One of a pair that holds a touch monitor ahead of a robot's column. Datum: the middle of the monitor's VESA 100 pattern, on its rear face; x left, y rearward, z up.

- The monitor leans back 27° from the vertical. This bracket takes the two M4 holes 50 left of the middle, 50 up and 50 down along the face.
- Column: a vertical steel pad facing left at x 81, with M6 threads at y 194, z 27 and −33.
- Between them the bracket passes through a plastic shell, in an upright slot 8 wide and 88 high, centred at x 82.5, z −3.
- Screen and case weigh about 5.2 kg; visitors push on the screen with 60 N from any horizontal direction.
- The screen must come off forward.
- Indoors; 100 a year.

The slot allows only a thin upright plate, and the monitor needs a leaning face, so one bend along that lean joins the two. The part is laser-cut and bent from 3 mm S235 and powder-coated.

The upright cheek is 80 mm high where it passes the slot. Against weight and a push from the front it stands on edge and is hardly stressed. A sideways push is the harder case: 30 N on each bracket over 194 mm, with the monitor keeping both ends parallel, gives 2.9 N m. The cheek's flat modulus is 80 × 3² / 6 = 120 mm³, so the stress is 24 MPa.

The leaning web is 126 mm long, enough to back both monitor holes. Bare, the cheek's inner face meets the column pad with 0.05 mm to spare. The coats on both, about 0.07 mm each, make that 0.09 mm too tight, so the bracket is pushed outward on the monitor before its M4 screws are tightened; its coated 4.5 mm holes give nearly 0.2 mm for that. The cheek's holes are 7 mm for M6 screws, which leaves a little room to level the screen.

CAD program (FreeCAD, mm):

```python
"""Left screen bracket. Origin in the face that bears on the monitor, in the middle of its VESA 100 holes."""

import math

import FreeCAD as App
import Part
from FreeCAD import Vector

SIDES = (1, -1)  # upper and lower end of the web
CLEAR = {3: 3.4, 4: 4.5, 5: 5.5, 6: 6.6, 8: 9}  # clearance holes for screws
FAR = 800  # length of a cut that goes through everything
SCREEN_AT = Vector(0, -224, 1001)
SCREEN_LEAN = 27
MONITOR_DEPTH = 50
VESA = 100
BRACKET_T = 3
BRACKET_WEB = 126
CHEEK_Z = 975
CHEEK_H = 80
CHEEK_BOLTS = 60
THICK = 6
TUBE = 30
UPRIGHT_X = 60
UPRIGHT_Y = 15
ON_SCREEN = App.Placement(SCREEN_AT, App.Rotation(Vector(1, 0, 0), 90 - SCREEN_LEAN))
PLANE_YZ = App.Placement(Vector(), App.Rotation(Vector(1, 1, 1), 120))


def grid(width, depth, at=(0, 0)):
    """The corners of a hole pattern; a size of 0 gives a pair."""
    return [(at[0] + x, at[1] + y) for x in sorted({width / 2, -width / 2}, reverse=True) for y in sorted({depth / 2, -depth / 2})]


CHEEK_X = UPRIGHT_X + TUBE / 2 + THICK + BRACKET_T / 2 + 0.05
BRACKET_AT = ON_SCREEN.multVec(Vector(0, 0, -MONITOR_DEPTH))


def bore(shape, points, diameter, plane):
    """Holes right through the part, square to the plane."""
    for x, y in points:
        hole = Part.makeCylinder(diameter / 2, 4 * FAR, Vector(x, y, -2 * FAR))
        shape = shape.cut(hole.transformed(plane.toMatrix()))
    return shape


def folded(start, corner, end, thickness):
    """The section of a sheet with one square bend, about its middle line; the inside radius is one thickness."""
    u = (corner - start).normalize()
    v = (end - corner).normalize()
    middle = 1.5 * thickness
    centre = corner + (v - u) * middle

    def side(radius):
        return (
            start - v * (radius - middle),
            centre - v * radius,
            centre + (u - v) * (radius / math.sqrt(2)),
            centre + u * radius,
            end + u * (radius - middle),
        )

    outer, inner = side(2 * thickness), side(thickness)
    return Part.Face(Part.Wire([
        Part.makeLine(outer[0], outer[1]),
        Part.Arc(outer[1], outer[2], outer[3]).toShape(),
        Part.makeLine(outer[3], outer[4]),
        Part.makeLine(outer[4], inner[4]),
        Part.makeLine(inner[4], inner[3]),
        Part.Arc(inner[3], inner[2], inner[1]).toShape(),
        Part.makeLine(inner[1], inner[0]),
        Part.makeLine(inner[0], outer[0]),
    ]))


web = App.Placement(Vector(), App.Rotation(Vector(1, 0, 0), 90 - SCREEN_LEAN))
rise, reach = CHEEK_Z - BRACKET_AT.z, UPRIGHT_Y + TUBE / 2 - BRACKET_AT.y
top, bottom = ([web.multVec(Vector(0, s * BRACKET_WEB / 2, z)) for z in (1, -4 * BRACKET_T)] for s in SIDES)

section = web * App.Placement(Vector(), App.Rotation(Vector(1, 0, 0), 90))
profile = folded(
    Vector(VESA / 2 - 12, -BRACKET_T / 2, 0),
    Vector(CHEEK_X, -BRACKET_T / 2, 0),
    Vector(CHEEK_X, -2 * reach, 0),
    BRACKET_T,
)
profile.translate(Vector(0, 0, -2 * reach))
bracket = profile.extrude(Vector(0, 0, 4 * reach)).transformed(section.toMatrix())

outline = [
    *bottom,
    Vector(0, top[1].y - 10, rise - CHEEK_H / 2),
    Vector(0, reach, rise - CHEEK_H / 2),
    Vector(0, reach, rise + CHEEK_H / 2),
    Vector(0, top[1].y + 8, rise + CHEEK_H / 2),
    *reversed(top),
]
cheek = Part.Face(Part.makePolygon(outline + outline[:1])).extrude(Vector(2 * CHEEK_X, 0, 0))
cheek = cheek.makeFillet(8, [e for e in cheek.Edges if abs(e.CenterOfMass.y - reach) < 0.01 and e.BoundBox.XLength > 1])
bracket = bracket.common(cheek)

bracket = bore(bracket, grid(0, CHEEK_BOLTS, (UPRIGHT_Y - BRACKET_AT.y, rise)), CLEAR[6] + 0.4, PLANE_YZ)
bracket = bore(bracket, grid(0, VESA, (VESA / 2, 0)), CLEAR[4], web)

result = bracket
Part.show(result)
```
